Once a receptacle has its 29 springs, this part closes its underside, clamps their anchors and keeps out plastic later moulded round it at up to 12 MPa. Take x from the middle of the contact rows, y from the drive tongue's contact face and z up from the underside. The pocket is 1.8 mm deep and 33.8 mm long, from y −1.41 to 0.70, and reaches y −1.80 over 6.2 mm about x 5.08. Twenty-two anchors show their faces at y 0.70 and seven at y −1.80. Above the pocket, about x 5.08, a hole 5.76 mm long runs from y −1.42 to −0.95; it narrows by 0.5 degrees a side and meets the tongue's slot at z 5.3. Thin webs beside it need backing, but the seven springs, whose near faces pass y −1.49 at z 4.8, must stay free. The yearly need is 200,000, V-0.

A pressed plug seals at once, where glue would need dosing and curing. I mould it in PA6 V0, which gives a little as it is pressed in.

The bar follows the pocket's outline but is 0.03 mm larger on every side, so it bears on the anchors and shuts the gaps between them. It is 1.8 mm thick and ends flush with the underside; the later moulding pressure only pushes it further onto its seat. A 0.15 mm chamfer round the top leads it in.

A rib 5.4 x 0.45 mm stands in the hole and backs the webs. It has the hole's 0.5-degree draft and about 0.01 mm of play on each long face. At 3 mm high it stops 0.5 mm below the slot, out of the tongue's way, and stays about 0.1 mm clear of the springs. Its top edges are chamfered too, because it enters first.

CAD program (FreeCAD, mm):

```python
"""Stopper."""

import math

import FreeCAD as App
import Part
from FreeCAD import Vector

PITCH, ROW_GAP = 1.27, 6.35
ROW_L = 20 * PITCH + ROW_GAP
PIN_X = {f"P{15 - i}": -ROW_L / 2 + i * PITCH for i in range(15)}
KEY_X = PIN_X["P1"] + ROW_GAP / 2
DRAFT, LEAN = 0.5, 0.08  # degrees; and what that draft takes off a face of a long core blade
SLOT_L = 33.8
SLOT_W = 1.4
SLOT_BACK = 0.1
NUB_SINK = 0.03
NUB_ROOT = SLOT_BACK - SLOT_W - NUB_SINK
STOPPER_H, STOPPER_KEY_L, STOPPER_TIGHT, STOPPER_EDGE = 1.8, 6.2, 0.03, 0.15
RIB_L, RIB_T, RIB_H, RIB_Y, RIB_EDGE = 5.4, 0.45, 3, -1.19, 0.1
MAIN = dict(t=0.3, back=1)
FINE = dict(t=0.25, back=-2.05)


def stopper_outline():
    """The pocket's outline: it meets the anchors' faces, and covers the openings above the pocket."""
    front, rear, key_front = NUB_ROOT - LEAN, MAIN["back"] - MAIN["t"], FINE["back"] + FINE["t"]
    key_left, key_right = KEY_X - STOPPER_KEY_L / 2, KEY_X + STOPPER_KEY_L / 2
    return Part.makePolygon([
        Vector(-SLOT_L / 2, front),
        Vector(key_left, front),
        Vector(key_left, key_front),
        Vector(key_right, key_front),
        Vector(key_right, front),
        Vector(SLOT_L / 2, front),
        Vector(SLOT_L / 2, rear),
        Vector(-SLOT_L / 2, rear),
        Vector(-SLOT_L / 2, front),
    ])


def chamfer_top(solid, size):
    """Chamfer all edges of the solid's top face."""
    top = max(solid.Faces, key=lambda face: face.CenterOfMass.z)
    return solid.makeChamfer(size, top.Edges)


stopper = (
    Part.Face(stopper_outline())
    .makeOffset2D(STOPPER_TIGHT, join=2)  # sharp corners
    .extrude(Vector(0, 0, STOPPER_H))
)
stopper = chamfer_top(stopper, STOPPER_EDGE)

# The wedge narrows along its y axis, which is then turned upright
inset = RIB_H * math.tan(math.radians(DRAFT))
rib = Part.makeWedge(
    -RIB_L / 2, 0, -RIB_T / 2, -RIB_T / 2 + inset, -RIB_L / 2 + inset,
    RIB_L / 2, RIB_H, RIB_T / 2, RIB_T / 2 - inset, RIB_L / 2 - inset,
)
rib.Placement = App.Placement(Vector(KEY_X, RIB_Y, STOPPER_H), App.Rotation(Vector(1, 0, 0), 90))
rib = chamfer_top(rib, RIB_EDGE)

result = stopper.fuse(rib).removeSplitter()
Part.show(result)
```
